We need the link between a bell and its wooden clapper. It hangs on a closed steel loop inside the bell. Where it bears, the loop's strap is 6 mm wide and 3.8 mm thick, with its upper face rounded to a 3.5 mm radius. That bearing point is the datum.

The clapper's top end is 28 mm below it and 18 mm across. A 4.5 mm cross hole runs through the wood 44 mm below the datum; it is 18.6 mm long and countersunk to 7 mm at both ends.

The clapper has to swing about 22° round the hole's axis, and about 18° at right angles to it. A child may pull on it with 110 N. The clapper can only go on after the bell has been fired, with hand tools and little room, and owners will want to replace it. Damp outdoor air; 600 a year.

The bell's loop is already closed and the wood goes on last, so the link has to open and shut by hand. I bend it from 3 mm S235 wire, zinc-coated against damp, as a triangle with an unbroken bow at the top and two prongs that enter the cross hole from either side.

The bow is 4 mm in radius inside, which leaves 1 mm each side of the strap to rock. The legs splay 15° each and clear the clapper's top. The prong tips stop 2 mm apart, leaving about 7 mm of each bearing in the wood.

At 110 N, 55 N a side acting 10 mm inside the lower bend gives 550 N mm there, or 208 MPa by the straight-bar formula. The tight curve raises that to about 260 at the bend's inner face, past the wire's 235, so the skin may yield there. The whole section yields only at about 1,060 N mm, 1.9 times the load, so the hoop holds. The pull draws the prongs further in.

One leg is left 30° open for fitting. The wire yields fully at about 1,060 N mm, so some 30 N at the leg's end pinches it shut.

The model, in OpenSCAD:

```openscad
// Hoop, drawn shut. Origin at the bow's centre, 4 mm below the bearing point on the loop.

$fn = 96;

WIRE = 3;
BOW_R = 5.5;  // all three bends, on the wire's centre line
LEG = 35;
SPLAY = 15;
PRONG_GAP = 2;

CORNER_Y = LEG * sin(SPLAY);
CORNER_Z = -LEG * cos(SPLAY);
PRONG_Z = CORNER_Z - BOW_R;

eps = 0.01;

module wire(length) {
    cylinder(h = length, d = WIRE);
}

module bend(angle) {
    rotate_extrude(angle = angle)
        translate([BOW_R, 0])
            circle(d = WIRE);
}

// From one prong's tip over the bow to the other's.
module hoop() {
    rotate([90, 0, 90]) {
        for (side = [0, 1])
            mirror([side, 0, 0]) {
                // prong
                translate([PRONG_GAP / 2, PRONG_Z, 0])
                    rotate([0, 90, 0])
                        wire(CORNER_Y - PRONG_GAP / 2 + eps);

                // corner
                translate([CORNER_Y, CORNER_Z, 0])
                    rotate([0, 0, -90])
                        bend(90 + SPLAY);

                // leg
                rotate([0, 0, SPLAY])
                    translate([BOW_R, eps, 0])
                        rotate([90, 0, 0])
                            wire(LEG + 2 * eps);
            }

        // bow
        rotate([0, 0, SPLAY])
            bend(180 - 2 * SPLAY);
    }
}

hoop();
```
